This part carries a robot's wrist fork on the roll reducer, and supports a drive tube that runs through both. Datum: the fork's rear face, positive forward.

- Reducer output: Ø62, face at −9 mm, eight M4 threads on 46 mm from 22.5°, a Ø4 pin at radius 23 mm, 0°. The reducer's fixed nose ends at −13 mm; a fixed ring, Ø94 inside, ends at −8.5 mm.
- Fork: Ø100 flange with a Ø34 H7 bore. Sixteen M4 screws on 87 mm at 57, 68, 79, 101, 112, 123, 144, 162, 180, 198, 216, 242, 256, 270, 284 and 298°; a Ø4 pin at 0°.
- Tube: Ø17, in a 15 × 24 × 5 bearing from 10 to 15 mm.
- A key must reach screws on an 84 mm circle behind, at 90°. A gauge feeler passes at radius 49.75 mm, 229°.
- Peaks: 96 N m of roll, 195 N m of bending.
- 400 a year.

Between the fixed ring and the fork only 8.5 mm are free, so the flange is a disc 8 mm thick that runs 0.5 mm clear of the ring. M4 threads in so thin a disc need steel: C45, turned from bar.

At the rear a Ø72 hub, recessed 3 mm, fits over the Ø62 output and stops 1 mm short of the fixed nose. In front a Ø33.98 pilot, 15 mm long, centres the fork. Its end holds the tube's bearing, with 0.03 mm of play for a bond. The 21 mm bore behind clears the tube by 2 mm.

Eight counterbored holes take the reducer's screws, whose heads must lie below the fork's face. A blind Ø4 hole and a through one take the two pins. A 5.5 mm hole at 90° lets the key through, and a notch in the rim the feeler. The rim is painted.

The part in CadQuery (millimetres):

```python
"""Output flange of A4, the roll axis. z points forward, and the fork's rear face, the brief's datum, lies at z = 357."""

import math
import cadquery as cq

LEAD = 0.5  # lead-in chamfers
BOND = 0.03  # play round an outer ring, for its retaining compound
CLEAR = 4.5
HEAD = 7  # ISO 4762


def polar(radius, angle):
    return radius * math.cos(math.radians(angle)), radius * math.sin(math.radians(angle))


OUTPUT_D, OUTPUT_HEIGHT = 62, 19  # diameter and height of the output face
OUTPUT_PCD, OUTPUT_COUNT = 46, 8
DOWEL = (4, 23, 0)  # diameter, distance and angle of the dowel that clocks the output
A4_SEAT = 329  # along the forearm
B6802 = (15, 24, 5)

TIE_PCD = 84
BAND_FRONT = 348.5
FORK_REAR = 357
FORK_PCD = 87
FORK_ANGLES = [*[90 + k * 11 for k in (-3, -2, -1, 1, 2, 3)], *[middle + k * step for middle, step in ((270, 14), (180, 18)) for k in range(-2, 3)]]
FORK_DOWEL = (4, 12, 0)  # diameter, length, angle; a diamond pin, since the pilot centres the fork
KEY_HOLE = (5.5, 90)
A4_GAUGE_R, A4_GAUGE_ANGLE = 49.75, 229  # A4 is mastered at 0
A4_OUTPUT = A4_SEAT + OUTPUT_HEIGHT
TUBE_BEARING = 367

rear = A4_OUTPUT - 3
band = BAND_FRONT + 0.5
front = TUBE_BEARING + 5
socket = OUTPUT_D / 2
seat = (B6802[1] + BOND) / 2
pilot = 33.98 / 2

# Outside and bore as (radius, z) points; every outside corner is broken.
OUTPUT_FLANGE = [
    (36 - LEAD, rear), (36, rear + LEAD),
    (36, band),
    (50 - LEAD, band), (50, band + LEAD),
    (50, FORK_REAR - LEAD), (50 - LEAD, FORK_REAR),
    (pilot, FORK_REAR),
    (pilot, front - LEAD), (pilot - LEAD, front),
    (seat + LEAD, front), (seat, front - LEAD),
    (seat, TUBE_BEARING),
    (10.5 + LEAD, TUBE_BEARING), (10.5, TUBE_BEARING - LEAD),
    (10.5, A4_OUTPUT + 3 + LEAD), (10.5 + LEAD, A4_OUTPUT + 3),
    (15, A4_OUTPUT + 3),
    (15, A4_OUTPUT + LEAD), (15 + LEAD, A4_OUTPUT),
    (socket, A4_OUTPUT),
    (socket, rear + LEAD), (socket + LEAD, rear),
]

flange = cq.Workplane("XZ").polyline(OUTPUT_FLANGE).close().revolve(360, (0, 0, 0), (0, 1, 0))

# Reducer dowel: a blind reamed seat with the drill's point beyond it
dowel_r = DOWEL[0] / 2
drill_r = dowel_r - 0.1
reducer_dowel = (
    cq.Workplane("XZ", origin=(*polar(*DOWEL[1:]), A4_OUTPUT))
    .polyline([
        (0, 0), (dowel_r, 0), (dowel_r, DOWEL[0]),
        (drill_r, DOWEL[0]), (drill_r, DOWEL[0] + 1),
        (0, DOWEL[0] + 1 + drill_r / math.tan(math.radians(70))),
    ])
    .close()
    .revolve(360, (0, 0, 0), (0, 1, 0))
)

result = (
    flange.cut(reducer_dowel)
    .copyWorkplane(cq.Workplane("XY", origin=(0, 0, FORK_REAR)))
    # Reducer screws
    .polarArray(OUTPUT_PCD / 2, 180 / OUTPUT_COUNT, 360, OUTPUT_COUNT)
    .cboreHole(CLEAR, HEAD + 0.5, 4.5)
    # Fork threads
    .pushPoints([polar(FORK_PCD / 2, a) for a in FORK_ANGLES])
    .hole(4)
    # Fork dowel
    .pushPoints([polar(FORK_PCD / 2, FORK_DOWEL[2])])
    .hole(FORK_DOWEL[0])
    # Key hole
    .pushPoints([polar(TIE_PCD / 2, KEY_HOLE[1])])
    .hole(KEY_HOLE[0])
    # Way for the gauge
    .pushPoints([polar(A4_GAUGE_R, A4_GAUGE_ANGLE)])
    .hole(6)
)
```
